This part joins a folding rotor arm to a drone's frame. One design serves left and right.

Datum: the hinge's middle, X outward along the arm, Z up the hinge.
- Arm knuckle: 49.9 mm high, 36 mm radius, folds 90° toward +Y or -Y.
- Hinge screw: 10 mm, 70 mm grip, in flanged bushes, 12 mm outside, flanges 1 mm.
- Stop dowel, 8 mm, from above at (-27, ±9.8).
- Lock guide, M12 x 1, from below at (6.3, ±27.3).
- Two frame plates, inner faces 70 mm apart, tilted -5° about X: 5 mm dowels at X -47 and -66, M5 screws 18 mm either side of them.
- A wall's tongue on a face at X -54: M5 at ±20 across and ±10 up, square to the plates.
- Leads, 15 mm across together, pass inward.

Lift is 340 N, 755 mm out. Outdoor use; 200 a year.

Lift bends the hinge with 340 x 0.755 = 257 N m. Two lugs take it through bushes 59 mm apart, 4.4 kN each. A lug is 9 mm thick with 20 mm of metal beside its bush: 24 MPa.

Seen from the side the part is an H: lugs ahead, flanges behind, and a 14 mm web between them, so the moment runs straight from lug to plate. It is milled from one block of 7075-T6, because hinge, dowels and threads must keep their places to each other.

The web's front lies at X -40, 4 mm behind the knuckle's sweep, with 4 mm radii at the roots. The flanges' outer faces are cut at 5°, so the plates stay flat; that leaves them 9 to 13 mm thick. A 26 mm hole lets the lined leads through. Stop and lock holes are made on both sides, so one piece serves either hand.

The part in build123d (millimetres):

```python
"""Front fork."""

import math
from collections import namedtuple
from functools import cache
from build123d import *

SIDE_RISE = 30
FRONT_CANT = 5  # one front arm rises and the other sinks as they fold, so that they cross
FOLD = {"Front": 90, "Side": 82, "Rear": 100}  # degrees through which each kind of arm folds
PITCH = {3: 0.5, 4: 0.7, 5: 0.8, 6: 1}
CLEAR = {3: 3.4, 4: 4.5, 5: 5.5, 6: 6.6}
LEAD_IN = 0.4
PRESS_FIT = 0.03  # so much a bush is over its hole, and a dowel's hole under size
FORK_H, FORK_GAP, FORK_W, FORK_NOSE, ROOT_R = 70, 52, 52, 16, 4
WEB_FRONT, WEB_BACK = -40, -54
FORK_SCREWS = {"Front": (-47, -66), "Side": (-62, -81), "Rear": (-47, -66)}
FORK_SCREW_Y, FORK_TAIL, CANT_STOCK, THREAD_DEPTH = 18, 7, 3, 10
FORK_DOWEL_D, FORK_DOWEL_L = 5, 10  # two in each plate take the arm's bending moment
CANT_ROOM = 2  # the front fork's flanges are thicker by this
FORK_WAY, FORK_WAY_Z = {"Front": 26, "Side": 20, "Rear": 26}, {"Front": 0, "Side": -15, "Rear": 0}  # the cables' hole; the side fork's lies between its upper flange and its lower lug
BUSH_D = 12
LOCK_R = 28
LOCK_ANGLE = -77
LOCK_EAR = 11
STOP_ANGLE = 160
STOP_D = 8
NECK_HALF = 23
GUIDE_THREAD = 12
Tongue = namedtuple("Tongue", "half spread hole edge")
BACK_TONGUE = Tongue(17, 10, CLEAR[5], 6.5)
FLANK_TONGUE = Tongue(26, 14, CLEAR[5], 7)
BACK_SCREW_Y = 20
FLANK_SCREW_X = -47


def sin(degrees):
    return math.sin(math.radians(degrees))


def cos(degrees):
    return math.cos(math.radians(degrees))


def polar(r, degrees):
    return r * cos(degrees), r * sin(degrees)


def both(points):
    """Each point with its y reversed, then as given."""
    return [(x, side * y) for side in (-1, 1) for x, y in points]


LOCK = polar(LOCK_R, LOCK_ANGLE)
CUT = Mode.SUBTRACT


def stop_at(kind):
    """The stop dowel: the knuckle's flank meets it when the arm is open, its neck when it is folded."""
    return polar((NECK_HALF + STOP_D / 2) / sin(STOP_ANGLE - FOLD[kind]), STOP_ANGLE)


def flange_gap(kind):
    return FORK_GAP - 2 * CANT_ROOM * (kind == "Front")


def fork_screws(kind):
    return [(x, y) for x in FORK_SCREWS[kind] for y in (-FORK_SCREW_Y, FORK_SCREW_Y)]


def fork_dowels(kind):
    return [(x, 0) for x in FORK_SCREWS[kind]]


def tongue_seats(kind):
    """Where a web's tongue is screwed to a fork of either side: on the front fork's back, on the others' flank."""
    if kind == "Front":
        return [Plane(Rot(-FRONT_CANT, 0, 0) * Pos(WEB_BACK, side * BACK_SCREW_Y, k * BACK_TONGUE.spread) * Rot(0, -90, 0)) for side in (-1, 1) for k in (-1, 1)]
    return [Plane((FLANK_SCREW_X, side * FORK_W / 2, k * FLANK_TONGUE.spread - SIDE_RISE * (kind == "Side")), z_dir=(0, side, 0)) for side in (-1, 1) for k in (-1, 1)]


def outline(points):
    """A face through (x, y) corners; a third number rounds that corner."""
    face = Face(Wire.make_polygon([p[:2] for p in points]))
    for r in sorted({p[2] for p in points if len(p) == 3}):
        face = face.fillet_2d(r, [v for v in face.vertices() if any(math.dist((v.X, v.Y), p[:2]) < 1e-6 for p in points if p[2:] == (r,))])
    return face if face.normal_at().Z > 0 else -face


def hull(circles):
    """The outline round circles (x, y, r), listed anticlockwise."""
    turns = [math.degrees(math.atan2(b[1] - a[1], b[0] - a[0]) - math.acos((a[2] - b[2]) / math.dist(a[:2], b[:2]))) for a, b in zip(circles, circles[1:] + circles[:1])]
    edges = []
    for k, (x, y, r) in enumerate(circles):
        start, end, (nx, ny, nr) = turns[k - 1], turns[k], circles[(k + 1) % len(circles)]
        on = [Vector(x, y) + Vector(polar(r, t)) for t in (start, start + (end - start) % 360 / 2, end)]
        edges += [Edge.make_three_point_arc(*on)] if r else []
        edges.append(Edge.make_line(on[2], Vector(nx, ny) + Vector(polar(nr, end))))
    return Face(Wire(edges))


def turned(profile):
    """A body of revolution about Z through (radius, z) corners."""
    with BuildPart(mode=Mode.PRIVATE) as part:
        revolve(Plane.XZ * outline(profile), Axis.Z)
    return part.part


def bore(d, depth, lead_in=0):
    """A hole's room, from z = 0 down."""
    mouth = [(d / 2 + lead_in, 0), (d / 2, -lead_in)] if lead_in else [(d / 2, 0)]
    return turned([(0, 0), *mouth, (d / 2, -depth), (0, -depth)])


def tapped(d, depth):
    """A blind tapped hole's room: the drill goes three pitches deeper than the thread."""
    core, bottom = (d - PITCH[d]) / 2, depth + 3 * PITCH[d]
    return turned([(0, 0), (d / 2, 0), (d / 2, -depth), (core, -depth), (core, -bottom), (0, -bottom - 0.6 * core)])


def drill(room, plane, points=((0, 0),)):
    """Takes a hole's room out of the piece at each point of a plane."""
    add([plane * Pos(x, y) * room for x, y in points], mode=CUT)


def prism(face, start, end, plane=Plane.XY, mode=Mode.ADD):
    extrude(plane.offset(start) * face, end - start, dir=plane.z_dir, mode=mode)


def rectangle(x0, x1, y0, y1, r=0):
    return outline([(x, y, r) if r else (x, y) for x, y in ((x0, y0), (x1, y0), (x1, y1), (x0, y1))])


def top(z):
    return Plane.XY.offset(z)


def under(z):
    return Plane((0, 0, z), x_dir=(1, 0, 0), z_dir=(0, 0, -1))


def fork(kind):
    """An H in side view: lugs ahead for the knuckle, flanges behind for the frame plates."""
    rise, cant = SIDE_RISE * (kind == "Side"), FRONT_CANT * (kind == "Front")
    back, half, gap, side, r = min(FORK_SCREWS[kind]) - FORK_TAIL, FORK_H / 2, FORK_GAP / 2, FORK_W / 2, ROOT_R
    stock, room = CANT_STOCK * bool(cant), flange_gap(kind) / 2
    nose, wide = LOCK[0] + LOCK_EAR + 2, -LOCK[1] + LOCK_EAR + 2
    lower = [(back, -half - rise - stock), (WEB_FRONT, -half - rise - stock)] + [(WEB_FRONT, -half, r) if rise else (WEB_FRONT, -half)] * bool(rise or cant)
    upper = [(WEB_BACK, half), (WEB_BACK, half - rise)] if rise else [(WEB_FRONT, half), (WEB_FRONT, half + stock)] * bool(cant)
    side_view = [*(lower if rise or cant else lower[:1]), (nose, -half), (nose, -gap), (WEB_FRONT, -gap, r), (WEB_FRONT, gap, r), (nose, gap), (nose, half), *upper,
                 (back, half - rise + stock), (back, room - rise), (WEB_BACK, room - rise, r), (WEB_BACK, -room - rise, r), (back, -room - rise)]
    shoulder = WEB_FRONT + r
    with BuildPart() as part:
        prism(outline(side_view), -wide, wide, Plane.XZ)
        with BuildPart(mode=Mode.INTERSECT):
            prism(rectangle(back, shoulder, -side, side), -FORK_H, FORK_H)
            prism(hull([(shoulder, side, 0), (shoulder, -side, 0), (0, 0, FORK_NOSE)]), 0, FORK_H)
            prism(hull([(shoulder, side, 0), (shoulder, -side, 0), (*LOCK, LOCK_EAR), (LOCK[0], -LOCK[1], LOCK_EAR)]), -FORK_H, 0)
        for face in (top(half - rise), under(-half - rise)):
            seat = Plane(Rot(-cant, 0, 0) * face.location)
            if cant:
                prism(rectangle(back - 1, WEB_FRONT, -wide, wide), 0, 2 * stock, seat, CUT)
            drill(tapped(5, THREAD_DEPTH), seat, [p for p in fork_screws(kind) if p[0] > WEB_BACK])
            drill(bore(5, 18), seat, [p for p in fork_screws(kind) if p[0] < WEB_BACK])
            for point in fork_dowels(kind):
                drill(bore(FORK_DOWEL_D - PRESS_FIT, FORK_DOWEL_L + 1 if point[0] > WEB_BACK else 18, LEAD_IN), seat, [point])
        drill(bore(BUSH_D, FORK_H), top(half))
        drill(bore(STOP_D - PRESS_FIT, half, LEAD_IN), top(half), both([stop_at(kind)]))
        drill(bore(GUIDE_THREAD, half), under(-half), both([LOCK]))
        drill(bore(FORK_WAY[kind], -back), Plane.YZ, [(0, FORK_WAY_Z[kind])])
        for seat in tongue_seats(kind):
            drill(bore(5, WEB_FRONT - WEB_BACK + r) if cant else tapped(5, THREAD_DEPTH), seat)
    return part.part


@cache
def make_front_fork():
    return fork("Front")


result = make_front_fork()
```
